The two side plates of a small robot's upper arm need ties that hold them parallel and apart. Four go into each arm, so 1600 a year.

- Distance between the plates' inner faces: 47 mm.
- An M3 screw enters each end through the plate, 5.5 to 7 mm deep.
- One of the four is also an end stop. A rubber bumper on a driven crank presses on it crosswise with up to 107 N when the drive stalls, 16 mm from one plate.
- An air hose passes two of the ties, with its wall 5 mm from the tie's axis.
- The ties stay in sight and are handled in dry classrooms.

The end stop sets the diameter. Taken as a beam on its two ends, the tie sees 107 N x 16 x 31 / 47 = 1130 N mm. In a 6 mm round bar that is 1130 / 21.2 = 53 MPa, well within stainless 303. A falling arm may strike harder, which is to be tested. The bar also leaves 2 mm to the hose.

Bright 303 bar needs no coating and no work on its outside. The lathe faces it to 47 mm and taps both ends M3, 8 mm deep, which takes the longest screw with 1 mm over. The tapping drill stops 9.5 mm in, so the bar is solid where the bumper presses. All four ties are the same piece, so none can be put in the wrong place.

The model, in build123d:

```python
"""Upper standoff."""

from build123d import *

PITCH = {3: 0.5, 4: 0.7, 5: 0.8, 8: 1.0, 12: 1.0}
UPPER_Y = 23.5
TIE_D, TIE_TAP = 6, 8
UP = (Align.CENTER, Align.CENTER, Align.MIN)
DOWN = (Align.CENTER, Align.CENTER, Align.MAX)


def facing(points, z, up=True):
    """Places on a face at height z that looks up or down."""
    return [Location((*p, z), (0 if up else 180, 0, 0)) for p in points]


def tapped(places, m, depth):
    """A blind thread, drilled three pitches deeper."""
    with Locations(*places):
        Cylinder(m / 2, depth, align=DOWN, mode=Mode.SUBTRACT)
        Cylinder((m - PITCH[m]) / 2, depth + 3 * PITCH[m], align=DOWN, mode=Mode.SUBTRACT)


length = 2 * UPPER_Y

with BuildPart() as tie:
    Cylinder(TIE_D / 2, length, align=UP)
    tapped([*facing([(0, 0)], length), *facing([(0, 0)], 0, up=False)], 3, TIE_TAP)

result = tie.part
```
